Cooling water for a crystal furnace is shared out among eight circuits, and collected again, by two level headers on one stand.

- Fits between two upright stainless steel posts, 1,065 apart, each with a face 100 wide toward the header
- Eight valves in a row, 125 apart and centred, with weld ends of 34
- On the opposite side, in the middle: the main's nozzle, 60 outside
- 500 l/min at 4 bar at most
- Every circuit should see nearly the same pressure
- Treated water, welded joints
- 60 a year

To feed eight circuits alike, the header must be wide compared with its flow. I choose pipe of 88.9 x 4 in 304L, whose bore of 80.9 passes 5,140 mm². The main enters in the middle, so each half carries 250 l/min, at 0.8 m/s. At that speed the pressure hardly changes along the row.

The pipe is sawn to 1,065 mm and welded between the posts. Their faces close its ends, which saves two caps and makes the header part of the stand.

It is drilled before it is welded in, as hot air shut inside would blow through the last seam, and chips would stay in the pipe: eight holes of 34 at a pitch of 125 on one side, and one of 60 opposite. The valves' ends go into the holes, so they are located before welding. Four bar stress the wall by 0.4 × 44.5 / 4 = 4.4 MPa. The 4 mm are there for the welds and for the valves' weight, not for pressure.

The part in CadQuery (millimetres):

```python
"""Manifold header. One for the supply, one for the return. The posts close its ends."""

import cadquery as cq


def row(n, pitch, middle=0):
    return [middle + (k - (n - 1) / 2) * pitch for k in range(n)]


MANIFOLD_SPAN = 1125
MANIFOLD_POST = 60
MANIFOLD_D = 88.9
MANIFOLD_OUTLETS = row(8, 125)

half = (MANIFOLD_SPAN - MANIFOLD_POST) / 2

pipe = (
    cq.Workplane("XZ")
    .circle(MANIFOLD_D / 2)
    .circle((MANIFOLD_D - 8) / 2)
    .extrude(half, both=True)
)
outlets = (
    cq.Workplane("YZ")
    .pushPoints([(y, 0) for y in MANIFOLD_OUTLETS])
    .circle(34 / 2)
    .extrude(-MANIFOLD_D)
)
inlet = cq.Workplane("YZ").circle(60 / 2).extrude(MANIFOLD_D)

result = pipe.cut(outlets).cut(inlet)
```
